For a four-pole, 50 Hz cage motor of 0.55 kW we need 6,000 rotor cores a year, each to carry the magnetic flux and pass 3.75 N m to the shaft at about 1,400 rpm, in either direction. The core turns inside a stator of 75 mm bore and 75 mm length with 24 slots, lined up with it end to end, with an air gap of 0.3 mm all round, and sits on a 25.05 mm shaft. An aluminium cage of 22 bars is cast through it under pressure, and the cage's end rings cover the core's end faces between 44 and 73.8 mm diameter, so every bar must come out inside that band.

The stator's slots pass the rotor at 24 x 1,400 / 60 = 560 Hz, which would drive eddy currents in solid steel. The core is therefore a stack of stamped 0.5 mm M400-50A sheet, 150 discs for 75 mm.

It finishes at 74.4 mm diameter for the 0.3 mm gap. The 25 mm bore is 0.05 mm tight on the shaft and has to hold 3.75 / 0.0125 = 300 N at its surface.

The 22 slots are pear-shaped and widen outward, which leaves parallel teeth about 4.6 mm wide and room for some 49 mm² of aluminium in each. They are closed, so the metal can't escape into the gap surface during casting. The bridge over each slot is only 0.4 mm, thinner than the sheet, so it is stamped thicker and turned down after casting.

From end to end the slots twist by 15 degrees, one stator slot pitch, which evens out the torque.

CAD program (CadQuery, mm):

```python
"""Rotor core."""

import cadquery as cq

CORE_L = 75
ROTOR_BORE = 12.5
STATOR_BORE = 37.5
AIR_GAP = 0.3
BARS = 22
SKEW = 15
ROTOR_SLOT = [(24.8, 1.25), (34.2, 2.6)]  # pear-shaped between parallel teeth: place and radius of its ends

(x0, r0), (x1, r1) = ROTOR_SLOT

bar = (
    cq.Workplane("XY", origin=(0, 0, -1))
    .moveTo(x0, r0)
    .threePointArc((x0 - r0, 0), (x0, -r0))
    .lineTo(x1, -r1)
    .threePointArc((x1 + r1, 0), (x1, r1))
    .close()
    .twistExtrude(CORE_L + 2, SKEW * (CORE_L + 2) / CORE_L)
)
rotor_bars = (
    cq.Workplane("XY")
    .polarArray(0, 0, 360, BARS)
    .eachpoint(lambda loc: bar.val().moved(loc))
)

core = (
    cq.Workplane("XY")
    .circle(STATOR_BORE - AIR_GAP)
    .circle(ROTOR_BORE)
    .extrude(CORE_L)
    .cut(rotor_bars)
)

result = core
```
